When a robot vacuum starts hard or stands in its dock, it rocks back, and something under its tail must roll on the floor at 0.3 m/s, and take up to 18 N when the drive wheels hang over a gap. It turns on a steel pin of 2 mm, 5.5 mm above a level floor and 138 mm behind the drive axle. It must stay clear of that floor in normal running, yet touch before the body has tilted by 0.3°. The pin is held in two cheeks 10.6 mm apart, in an opening 12 mm long, and the chassis is 6 mm above the pin. Expect grit and hair. 50,000 a year.

The tilt sets the radius. At 5 mm the roller would be 0.5 clear if it sat true on its pin, but the play in its bore lets it sag by 0.125. So it hangs 0.375 clear and touches after 0.375/138 rad, which is 0.16°. It carries load once the play is taken up, after 0.625/138 rad, which is 0.26°. It is a barrel, 5 in the middle and 4.4 at its ends, so that it has no sharp edge to mark the floor when the robot turns.

I mould it in PA6, which runs on a steel pin without a bush. The bore bears only round its narrow middle, not over all 9.6 mm. Once that has given or worn by 0.01, it carries on a length of 2 mm, and 18 N on 2 × 2 mm is 4.5 MPa, about a tenth of what moist PA6 yields at. The mould parts round the crown, and the barrel gives each half its draft. The bore is 2.25 in the middle and opens to 2.35 at both ends, so the core pins draw too. A width of 9.6 leaves 0.5 to each cheek, which is room for the mark of a small gate on one end.

CAD program (FreeCAD, mm):

```python
"""Tail roller. It takes the robot's weight when a start, a full bin or the dock's contacts rock it back.
The origin is in the roller's middle, and z runs along its pin, which lies level across the robot."""

import FreeCAD as App
import Part
from FreeCAD import Vector

PLAY = 0.25
HINGE_PIN = (2, 16)
TAIL_R = 5
TAIL_W = 9.6

half, bore = TAIL_W / 2, (HINGE_PIN[0] + PLAY) / 2
low, high = Vector(TAIL_R - 0.6, 0, -half), Vector(TAIL_R - 0.6, 0, half)
tread = Part.Arc(low, Vector(TAIL_R, 0, 0), high).toShape()
sides = Part.makePolygon([
    high,
    Vector(bore + 0.05, 0, half),
    Vector(bore, 0, 0),
    Vector(bore + 0.05, 0, -half),
    low,
])
profile = Part.Face(Part.Wire([tread] + sides.Edges))

result = profile.revolve(Vector(0, 0, 0), Vector(0, 0, 1), 360)
Part.show(result)
```
